Job: tie the two side frames of an unmanned aircraft's pod together at the bottom, and carry its batteries, power shelf and payload. Six a year.

Datum: y aft from the front rotor axis, x from the centreline.

- Side frames: inner faces at x = ±120, 4 mm thick, from y = -770 to 998. Ahead of that the nose narrows, and only ±106 is free at y = -830.
- A cross wall stands on the floor at y = 700, 4 mm thick.
- Two rails, 20 mm wide, lie on it at x = ±96. They carry 9 kg of batteries centred at y = -660, and the power shelf.
- Pressed-in M5 nuts, 6.5 mm across the barrel with a 17 mm flange below, at x = ±96 and y = -472, -410 and -175.
- A 4 mm upright stop for the battery tray at y = -821.
- Payload: 2 kg centred at y = 65.

Landings double all weights.

Most of the weight arrives on rails close to the side frames, so the middle of the floor has little to do. That suggests a flat, light plate with large windows: 4 mm birch plywood, laser-cut.

Six tenons on each edge, 44 mm long, enter the side frames, so the parts locate each other while the glue sets. Three windows 168 mm wide lie under the batteries and shelf. They leave 28 to 36 mm of land on each side, which holds the rail and the nuts' flanges. Further aft the windows are 184 mm wide.

Under the payload the windows are shorter and leave cross strips. The strip at y = 65 is 30 mm wide. If it took the whole 39 N of a hard landing at mid-span, between side frames 240 mm apart, it would see 39 × 240 / 4 / 80 = 29 MPa. Three-ply birch of this thickness bears about 65 MPa along its face grain, but only about 11 across it. So the order calls for face grain running from side frame to side frame. The floor measures 1532 mm across that grain, so it is cut from a 2440 × 1220 mm sheet whose face grain runs along the short side.

At the front the plate tapers to ±106 mm. Two slots there take the feet of the tray stop.

CAD program (FreeCAD, mm):

```python
"""Floor."""

import FreeCAD as App
import Part
from FreeCAD import Vector

BOND = 0.1
PLY = 4
LONGERON_X = 120
FLOOR_Y = (-770, 998)
BOOM_WALL_Y = 700
FLOOR_TENONS = (-640, -470, -220, 70, 400, 620)
TENON = 44
TRAY_SCREW_Y = -472
RAIL_X = 96
TEE_NUT = (6.5, 6.8, 17, 1.2)  # M5 x 8: barrel and its length, flange and its thickness
TRAY_STOP_Y = -821
STOP_TENON = (56, 80)
FLOOR_NOSE = (106, -830)
POWER_SCREW_YS = (-410, -175)


def holes(d, places):
    return [Part.makeCylinder(d / 2, PLY, Vector(x, y, 0)) for x, y in places]


def patch(xs, ys, radius=0):
    box = Part.makeBox(xs[1] - xs[0], ys[1] - ys[0], PLY, Vector(xs[0], ys[0], 0))
    if radius:
        corners = [e for e in box.Edges if e.BoundBox.ZLength > PLY / 2]
        box = box.makeFillet(radius, corners)
    return box


def between_longerons(ends, tenons):
    x = LONGERON_X + PLY
    body = patch((-LONGERON_X, LONGERON_X), ends)
    return body.multiFuse([patch((-x, x), (at - TENON / 2, at + TENON / 2)) for at in tenons])


RAIL_SCREW_YS = (TRAY_SCREW_Y, *POWER_SCREW_YS)

half, nose = FLOOR_NOSE
floor = between_longerons((FLOOR_Y[0], BOOM_WALL_Y + PLY / 2), FLOOR_TENONS)
outline = Part.makePolygon([
    Vector(-half, nose, 0),
    Vector(half, nose, 0),
    Vector(LONGERON_X, FLOOR_Y[0], 0),
    Vector(-LONGERON_X, FLOOR_Y[0], 0),
    Vector(-half, nose, 0),
])
floor = floor.fuse(Part.Face(outline).extrude(Vector(0, 0, PLY))).removeSplitter()

cuts = []
for ys in ((-804, -635), (-610, -452), (-426, -200)):
    cuts.append(patch((-84, 84), ys, 10))
for ys in ((-150, -10), (15, 50), (80, 115), (140, 235), (265, 460), (485, 680)):
    cuts.append(patch((-92, 92), ys, 15))
cuts += holes(TEE_NUT[0], [(x, y) for x in (-RAIL_X, RAIL_X) for y in RAIL_SCREW_YS])
length, width = STOP_TENON[1] - STOP_TENON[0] + BOND, PLY + BOND
for side in (1, -1):
    x = side * sum(STOP_TENON) / 2
    cuts.append(patch((x - length / 2, x + length / 2), (TRAY_STOP_Y - width / 2, TRAY_STOP_Y + width / 2)))

result = floor.cut(cuts)  # birch plywood, face grain along x
Part.show(result)
```
